Inside a robot's elbow, a 100 W motor drives a hollow reducer by belt. I need the piece that holds the motor, lets the belt be tensioned, and carries four cable posts.

Coordinates are (y, z) from the reducer's axis, z up.
- Three posts with M5 threads end in one plane at (0, 38) and (±32.9, −19).
- Motor axis: (0, −38.8). Pilot 30 mm; two M4 screws at (−16.3, −22.5) and (16.3, −55.1). Its peak belt pull is 72 N.
- A cable tube, 17 mm across, passes through at the axis and turns there.
- Cable posts with M5 studs stand at (27, −32), (−33, −6) and (±18, 30).

It goes in from behind, past five bosses of 14 mm diameter at (±51, 3), (±32, −63.5) and (−32, 40). Cables must also pass on both sides, where the housing is 106 mm wide or more, but for a pad on its −y wall that stands in to y = −47 from z = −39 to 3. On that side there are only the motor's own leads, none thicker than 2.7 mm. 300 a year.

Six threads have to fit in a thin plate, so I choose steel: DC01, 4 mm thick, laser cut, tapped and zinc plated. That gives the M4 motor screws one diameter of thread, and the M5 studs carry only the cable posts.

The outline is an octagon, 108 mm high and 84 mm wide. Its sloping sides are there for the bosses: on the way in, the plate clears every one by about 3 mm or more, where a rectangle of that size would hit three of them. At least 11 mm stays free for cables on the +y side. On the other side the pad leaves about 5 mm, enough for the motor's leads if they lie side by side.

The three fixing holes are slots, 5.5 mm wide, that let the plate slide 1.5 mm up or down to set the belt. The cable tube's hole is 22 mm, so it still has 1 mm of air at full slide. The motor's pilot sits in a 30.2 mm hole, with 12.7 mm of steel between the two.

CAD program (build123d, mm):

```python
"""J4 motor plate."""

import math
from typing import NamedTuple
from build123d import *

PITCH = {3: 0.5, 4: 0.7, 5: 0.8, 6: 1, 8: 1.25, 12: 1.75}
CLEAR = {3: 3.4, 4: 4.5, 5: 5.5, 6: 6.6, 8: 9, 12: 13.5}


class Motor(NamedTuple):
    """AC servo motor with brake and encoder: the flange lies on z = 0 and the shaft looks up."""

    frame: float
    length: float
    flange_t: float
    pilot: float
    pcd: float
    m: int
    screws: int
    shaft: float
    shaft_l: float
    key: float


class Stage(NamedTuple):
    """3MGT belt stage: teeth of both pulleys and of the belt, its width, and the distance between the shafts."""

    driven: int
    driver: int
    teeth: int
    width: float
    centres: float


MOTOR_100 = Motor(40, 97, 5, 30, 46, 4, 2, 8, 18, 3)
J4_STAGE = Stage(36, 28, 58, 9, 38.8)
SLOT_TRAVEL = 3  # to tension a belt
J4_TUBE = (18, 14, 76)
J4_SEAT_X = 78
J4_POST_X = 67
J4_POST = 40
J4_POST_PCD = 76
SMALL_PLATE_T = 4
J4_MOTOR_X = J4_POST_X - J4_POST - SMALL_PLATE_T
X = Vector(1, 0, 0)
Z = Vector(0, 0, 1)


def polar(radius, aside, angle):
    """The point that lies so far out along a ray, and so far to its left."""
    c, s = math.cos(math.radians(angle)), math.sin(math.radians(angle))
    return radius * c - aside * s, radius * s + aside * c


class Holes(NamedTuple):
    """Like holes in one face. The plane lies on their mouths (on the floor of a spot face) and looks out of the piece."""

    kind: str  # plain, tapped, reamed, sunk (countersunk for a screw of size d) or spot
    plane: Plane
    points: list
    d: float
    depth: float
    blind: bool = False
    pitch: float = 0

    def places(self, lift=0):
        return [self.plane.location * Pos(u, v, lift) for u, v in self.points]

    def clearance(self, t, kind="plain"):
        """The holes for these screws in a piece of thickness t that lies on this face."""
        return Holes(kind, self.plane.offset(t), self.points, self.d if kind == "sunk" else CLEAR[self.d], t)

    def spot(self, d, depth):
        return Holes("spot", self.plane, self.points, d, depth)

    def first(self):
        return self._replace(points=self.points[:1])

    def from_behind(self):
        plane = Plane(self.plane.offset(-self.depth).origin, self.plane.x_dir, -self.plane.z_dir)
        return self._replace(plane=plane, points=[(u, -v) for u, v in self.points])


def tapped(plane, points, m, depth, blind=False, pitch=None):
    return Holes("tapped", plane, points, m, depth, blind, pitch or PITCH[m])


def on_circle(pcd, angles):
    return [polar(pcd / 2, 0, a) for a in angles]


def ring(pcd, count, start=0):
    return on_circle(pcd, [start + 360 * k / count for k in range(count)])


def motor_threads(motor, plane, depth, start=45):
    return tapped(plane, ring(motor.pcd, motor.screws, start), motor.m, depth)


J4_POST_THREADS = tapped(Plane((J4_POST_X, 0, 0), Z, -X), ring(J4_POST_PCD, 3), 5, J4_SEAT_X - J4_POST_X)
J4_MOTOR_THREADS = motor_threads(MOTOR_100, Plane((J4_MOTOR_X, 0, -J4_STAGE.centres), Z, -X), SMALL_PLATE_T, -45)
ELBOW_TIE_THREADS = tapped(Plane((J4_MOTOR_X, 0, 0), Z, -X), [(-32, 27), (-6, -33)], 5, SMALL_PLATE_T)
ELBOW_POST_THREADS = ELBOW_TIE_THREADS._replace(points=[(30, -18), (30, 18)])


def outline(points):
    """A sketch through (u, v) or (u, v, corner radius)."""
    with BuildSketch() as sketch:
        Polygon(*[p[:2] for p in points], align=None)
        for u, v, radius in (p for p in points if len(p) == 3):
            fillet(sketch.vertices().sort_by_distance((u, v, 0))[0], radius)
    face = sketch.face()
    return face if face.normal_at().Z > 0 else -face


def turned(profile, plane=Plane.XY):
    """A solid of revolution about the plane's normal, through (radius, height) or (radius, height, corner radius)."""
    section = Plane(plane.origin, plane.x_dir, -plane.y_dir) * outline(profile)
    with BuildPart() as part:
        revolve(section, Axis(plane.origin, plane.z_dir))
    return part.part


def prism(sketch, plane, height, taper=0, edge=0):
    """A sketch raised from a plane, with draft and with its top edge rounded."""
    placed = plane * sketch
    with BuildPart() as part:
        extrude(placed, height, taper=taper)
        if edge:
            fillet(part.faces().sort_by(Axis(plane.origin, plane.z_dir * height))[-1].outer_wire().edges(), edge)
    return part.part


def drill(*patterns):
    for holes in patterns:
        r, depth = holes.d / 2, holes.depth
        if holes.kind == "spot":
            profile = [(r, 0), (r, depth)]
        elif holes.kind == "sunk":
            head, bore = 1.12 * holes.d, CLEAR[holes.d] / 2
            profile = [(head, 0), (bore, bore - head), (bore, -depth)]
        elif holes.blind:
            core, run_out = (r - holes.pitch / 2, 2.5 * holes.pitch) if holes.pitch else (r - 0.1, 0.8)
            profile = [(r, 0), (r, -depth), (core, -depth), (core, -depth - run_out)]
        else:
            profile = [(r, 0), (r, -depth)]
        tool = turned([(0, 0), *profile, (0, profile[-1][1])])
        add([place * tool for place in holes.places()], mode=Mode.SUBTRACT)


def lift(threads, gap):
    """A shift by the gap along the threads' axis; not used for this plate."""
    return Pos(gap * threads.plane.z_dir)


face = Plane((J4_MOTOR_X, 0, 0), Z, X)
plan = [(48, -17, 7), (48, 17, 7), (-3, 42, 7), (-37, 39, 7), (-60, 21, 6), (-60, -21, 6), (-37, -39, 7), (-3, -42, 7)]
with BuildPart() as part:
    add(prism(outline(plan), face, SMALL_PLATE_T))
    with BuildSketch(face):
        Circle(J4_TUBE[0] / 2 + 2)
        with Locations((-J4_STAGE.centres, 0)):
            Circle(MOTOR_100.pilot / 2 + 0.1)
        with Locations(*J4_POST_THREADS.points):
            SlotCenterToCenter(SLOT_TRAVEL, CLEAR[5])
    extrude(amount=SMALL_PLATE_T, mode=Mode.SUBTRACT)
    drill(J4_MOTOR_THREADS, ELBOW_TIE_THREADS, ELBOW_POST_THREADS)

result = part.part
```
